A small hydraulic cylinder tilts the wrist of a subsea arm, and this is its pressure tube, 12 a year. A 24 mm long piston of 40 mm diameter travels 237 mm in it, between the spigots of a cap and a head that each enter 9 mm and seal with an O-ring on the bore. Cap and head are drawn on by four M6 screws each, on a 66 mm circle, through loose 16 mm flanges that the tube must hold and that will be made to suit it; the screw heads lie against the flanges' inner faces and leave a 56 mm circle free. Reliefs keep the oil to 8 MPa, but the tube must stand the full 21 MPa supply, in sea water.

The length adds up from the neighbours: 237 + 24 + 2 × 9 = 279 mm.

I take drawn S355 tube, 50 mm outside, which leaves 3 mm to the screw heads. Its 5 mm wall sees 21 × (25² + 20²) / (25² − 20²) = 96 MPa at full supply pressure.

Welded flanges would pull the bore out of round just where the O-rings sit. So each end has an M50 × 1.5 thread, 19 mm long, and the flange screws on. The worst end load is 21 × 1,257 = 26 kN. On the 565 mm² left at the thread's root that is 47 MPa.

The bore is honed for the piston seal from end to end, with no port through it. At each mouth a 1.5 mm chamfer leads the O-rings and the piston seal in. The outside is painted.

The model, in FreeCAD:

```python
"""Pitch barrel."""

import FreeCAD as App
import Part
from FreeCAD import Vector

# A flanged hydraulic cylinder, with no weld on its honed barrel: z from the anchor pin toward the rod eye.
bore = 40
tube = 50
z0, z1 = 45, 324
pitch = 1.5  # of the flange's thread on the barrel
chamfer = 1.5


def rims(shape, d):
    """The circular edges of that diameter."""
    return [e for e in shape.Edges if isinstance(e.Curve, Part.Circle) and abs(e.Curve.Radius - d / 2) < 1e-6]


barrel = Part.makeCylinder(tube / 2, z1 - z0, Vector(0, 0, z0))
barrel = barrel.cut(Part.makeCylinder(bore / 2, z1 - z0 + 2, Vector(0, 0, z0 - 1)))

# Every outer corner has a lead-in chamfer
barrel = barrel.makeChamfer(0.7 * pitch, rims(barrel, tube))
barrel = barrel.makeChamfer(chamfer, rims(barrel, bore))

result = barrel
Part.show(result)
```
